The hand tiller of a pallet truck tilts on two upright cheeks on a swivelling base. They stand inside its arm, with a gap of 0.5 mm on each side. Both are the same piece; 400 a year are needed.

Positions are fore-and-aft from the swivel axis, then up from the base plate, in mm:

- Tiller hinge: (8, 62), a 16 mm pin in a bush of 18 mm outside and 8 mm length.
- Gas spring's lower pin, 8 mm: (-15.3, 38.7). The spring pushes with 450 N, and the same pin is the tiller's end stop. A 300 N pull on the handle puts 2.2 kN on it at each cheek.
- Position switch, 6.5 mm barrel: (33.3, 40.8).
- Plastic cover, M4 screws: (-34, 10) and (34, 10).
- Base: a steel disc, 120 mm across.
- The tiller's cross strips pass 90 mm from the hinge.
- Both cheeks' pins must line up.

All the interfaces lie in one plane, so the cheek is a flat plate, laser cut from S235. I make it 8 mm thick to match the bush. The spring pin then presses with 2.2 kN/(8 x 8) = 34 MPa, which mild steel takes easily.

The foot is 90 mm wide for a long weld, and the sides lean in to 76 mm at the top. What sets the width is the switch: its hole keeps about 5 mm of metal to the edge. The top ends 26 mm above the hinge with corners of 20 and 25 mm, well inside the sweep of the tiller's strips.

Welding pulls the cheeks out of line, so the hinge and spring holes are reamed through both afterwards. The switch and cover holes don't need that and are drilled or tapped beforehand.

The model, in CadQuery:

```python
"""Turret cheek. x = 0 is the swivel axis; z counts from the floor, so the base plate's top is at z = 938."""

import math
import cadquery as cq

WALL = 8
TURRET_Z = 930
TURRET_T = 8
HINGE_X = 8
HINGE_Z = 1000
STRUT_R = 33
STRUT_AT = 135
SWITCH_AT = 320
BOOT_SPOTS = [(-34, 948), (34, 948)]


def polar(radius, angle):
    return radius * math.cos(math.radians(angle)), radius * math.sin(math.radians(angle))


STRUT_FOOT = (HINGE_X - polar(STRUT_R, STRUT_AT)[1], HINGE_Z + polar(STRUT_R, STRUT_AT)[0])
SWITCH_SPOT = (HINGE_X + polar(STRUT_R, SWITCH_AT)[0], HINGE_Z + polar(STRUT_R, SWITCH_AT)[1])


def make_turret_cheek():
    low = TURRET_Z + TURRET_T
    return (
        cq.Workplane("XZ")
        .polyline([(-45, low), (45, low), (38, HINGE_Z + 26), (-38, HINGE_Z + 26)])
        .close()
        .pushPoints([(HINGE_X, HINGE_Z)]).circle(18 / 2)
        .pushPoints([STRUT_FOOT]).circle(8 / 2)
        .pushPoints([SWITCH_SPOT]).circle(6.6 / 2)
        .pushPoints(BOOT_SPOTS).circle(4 / 2)
        .extrude(WALL / 2, both=True)
        .edges("|Y").edges(">Z").edges(">X").fillet(20)
        .edges("|Y").edges(">Z").edges("<X").fillet(25)
    )


result = make_turret_cheek()
```
